Design the fixed internal gear of a 100 to 1 strain wave set. z = 0 is its front face, minus toward the motor.

A flexible cup with 200 external teeth runs inside it: module 0.3, 20° involute, shift 3.19 at z −4, 3.0 at mid-face and 2.74 at z −14, tip circle 62.25 mm, teeth from z −4 to −14. A cam lifts the cup at two opposite lobes by 0.26 mm at z −4, 0.32 mm in the middle and 0.38 mm at z −14. Each cam turn must set the cup back by a hundredth of a turn.

Two housings with 82 mm bores centre on this gear, one from each end. M4 screws pass through on a 72 mm circle, twelve of them from 15° in 30° steps, and a 4 mm pin at 90°. The rear housing rests on the back face, at z −15. Peak torque is 100 N m, in grease. We need 800 a year.

A hundredth of a turn is two of the cup's 200 teeth, so this gear has 202. The teeth run straight through the full 15 mm, so they can be broached. Ductile iron tube, continuously cast, is turned and drilled first. After broaching, the 82 mm outside is ground true to the teeth, because both housings centre on it.

The tip circle is 62.05 mm and the root circle 63.15 mm. The lifted cup then engages 0.36 mm deep at z −4 and 0.48 mm at z −14, and its tips still clear the roots by 0.07 mm. Above 62.3 mm diameter the flanks are involute; from there to the tip they curve away by 0.08 mm, so that passing tips do not strike.

The screw holes are 4.5 mm and leave 2.2 mm of iron outside the tooth roots. The pin's hole is 4.2 mm, since the pin only clocks the gear.

The model, in CadQuery:

```python
"""Circular spline."""

import math
import cadquery as cq

LEAD = 0.5  # lead-in chamfers
CLOSE = 0.01  # play between this gear's outside and the housings' bores, taken off the gear
CLEARANCE = {4: 4.5, 5: 5.5}
DOWEL_FREE = 4.2  # drill for the hole that goes over the dowel: the dowel only clocks the gear, and the outside alone centres it
MODULE = 0.3
RING_TEETH = 202
PRESSURE_ANGLE = 20
RING_SHIFT = 3.07
RING_TIP_D = 62.05
RING_ROOT_D = 63.15
RING_KNEE_D, TIP_RELIEF = 62.3, 0.08  # the ring's flanks curve away from the knee, so that tips pass 0.04 apart or more
OVERCUT = 0.04  # the flanks run out past the turned tips
RING_D = 82
RING_W = 15
TOOTH_LEAD = 0.4
RING_CIRCLE = 72
RING_HOLES = 12
RING_SCREW_D = 4
RING_DOWEL_ANGLE = 90
RING_ANGLES = [360 / RING_HOLES * (k + 0.5) for k in range(RING_HOLES)]


def on_circle(circle_d, angles):
    return [(circle_d / 2 * math.cos(math.radians(a)), circle_d / 2 * math.sin(math.radians(a))) for a in angles]


def evenly(count):
    return [360 * k / count for k in range(count)]


def half_tooth(teeth, shift, d):
    """Half the angle of an involute tooth at diameter d, in degrees."""
    a = math.radians(PRESSURE_ANGLE)
    b = math.acos(MODULE * teeth * math.cos(a) / d)
    return math.degrees((math.pi / 2 + 2 * shift * math.tan(a)) / teeth + math.tan(a) - a - math.tan(b) + b)


def ring_half_space(d):
    """Half the angle of a space in the circular spline at diameter d: an involute, relieved by a parabola from the knee to the tip."""
    relief = TIP_RELIEF * (max(RING_KNEE_D - d, 0) / (RING_KNEE_D - RING_TIP_D)) ** 2
    return half_tooth(RING_TEETH, RING_SHIFT, d) + math.degrees(2 * relief / d)


def ring_flanks():
    """Five points on each flank of the circular spline, in turn round its opening; a space lies at the top and at the bottom."""
    diameters = [RING_TIP_D - OVERCUT, (RING_TIP_D + RING_KNEE_D) / 2, RING_KNEE_D, (RING_KNEE_D + RING_ROOT_D) / 2, RING_ROOT_D]
    return [[on_circle(d, [90 + a + side * ring_half_space(d)])[0] for d in diameters[::-side]] for a in evenly(RING_TEETH) for side in (-1, 1)]


ring = (
    cq.Workplane("XY")
    .circle((RING_D - CLOSE) / 2)
    .circle(RING_TIP_D / 2)
    .extrude(-RING_W)
    .edges(cq.selectors.RadiusNthSelector(-1))
    .chamfer(LEAD)
    .edges(cq.selectors.RadiusNthSelector(0))
    .chamfer(TOOTH_LEAD)
    .pushPoints(on_circle(RING_CIRCLE, RING_ANGLES))
    .hole(CLEARANCE[RING_SCREW_D])
    .pushPoints(on_circle(RING_CIRCLE, [RING_DOWEL_ANGLE]))
    .hole(DOWEL_FREE)
)

flanks = ring_flanks()
opening = cq.Sketch()
for flank, following in zip(flanks, flanks[1:] + flanks[:1]):
    opening.arc(*flank[:3]).arc(*flank[2:]).segment(flank[-1], following[0])
opening.assemble()

result = ring.cut(cq.Workplane("XY").placeSketch(opening).extrude(-RING_W))
```
